A toothed belt between the two side walls of a beam turns back over an idler pulley, and the pulley needs an axle. It can be held from one side only, by the beam's wall of aluminium 6063-T6, which is 3 mm thick and has a 3.4 mm hole countersunk from outside for an M3 x 10 screw.

Measure from the wall's inner face. First comes a shim ring of 0.5 mm, then the idler, 9 mm wide over its flanges, with ball bearings of 5 mm bore. The belt runs in the middle of it, 5 mm from the wall, and pulls with up to 120 N. From 10 mm on, a guide block comes within 5.4 mm of the axle's axis. Dry, indoors, with some alcohol vapour. 200 a year.

The wall can only be reached by a screw from outside, so the axle is a headed pin that this screw draws against the wall. I turn it from stainless 304, tap it M3 right through and part it off. Round all over, it would turn with the screw, as nothing could hold it while the screw is tightened. So its head has two flats, 5.5 mm apart, for a spanner, milled before it is parted off.

The shank is 4.98 mm for the 5 mm bearings, with a small lead at its end. A washer in the shim's place and the idler take up 9.5 mm. The head starts at 9.6 mm, which is 9.1 mm from the pin's end, so the idler is kept on with 0.1 mm of play and isn't squeezed. The head is 7 mm across and 0.9 mm thick, and its 3.5 mm radius passes inside the guide block's 5.4 mm.

The belt's 120 N at 5 mm make 600 N mm at the wall. If the pin stood on the wall itself with an end 4.4 mm across, the 3.4 mm hole would leave it a ring only 0.5 mm wide. To keep that closed takes some 680 N of preload. Preload and bending together then press the ring's edge on the wall with about 223 MPa, and 6063-T6 can yield from 170 MPa. Such a pin would dig into the wall and lose its preload.

So I ask the beam's designer for a stainless M3 washer, 7 mm across and 0.5 mm thick, in place of the shim ring. It lies between the pin's end and the wall, and the pin is drawn to stand on it, with an end 4.8 mm across. The belt pulls 4.5 mm from there, which makes 540 N mm. This end, with a 3 mm thread in it, is the weakest section: about 59 MPa from bending alone. To keep it closed on the washer takes some 620 N of preload. The M3 has 6.5 mm of thread in the pin, and is tightened to 0.6 N m, which gives about 1000 N. With that preload the pin's end bears about 160 MPa, below the 205 MPa at which 304 yields, and the wall less than 100 MPa.

The model, in FreeCAD:

```python
"""X idler pin."""

import FreeCAD as App
import Part
from FreeCAD import Vector

BELT_OFFSET = 4.8
BEAM_Y = (460, 510)
BEAM_WALL = 3
SADDLE_REAR = 497.2
X_BELT_Y = SADDLE_REAR + BELT_OFFSET

X_IDLER_GAP = BEAM_Y[1] - BEAM_WALL - X_BELT_Y - 4.5
collar = X_IDLER_GAP  # the washer between the wall, at z = 0, and the pin's end
FLATS = 5.5  # across the head, for a spanner

lead_in = Part.makeCone(2.4, 2.49, 0.3, Vector(0, 0, collar))
shank = Part.makeCylinder(2.49, 8.8, Vector(0, 0, collar + 0.3))
head = Part.makeCylinder(3.5, 0.9, Vector(0, 0, collar + 9.1))
pin = lead_in.multiFuse([shank, head]).removeSplitter()

for x in (-FLATS, FLATS):  # clear of the shank
    pin = pin.cut(Part.makeBox(FLATS, 7, 2, Vector(x - FLATS / 2, -3.5, collar + 9)))
pin = pin.cut(Part.makeCylinder(3 / 2, collar + 10))

result = pin.removeSplitter()
Part.show(result)
```
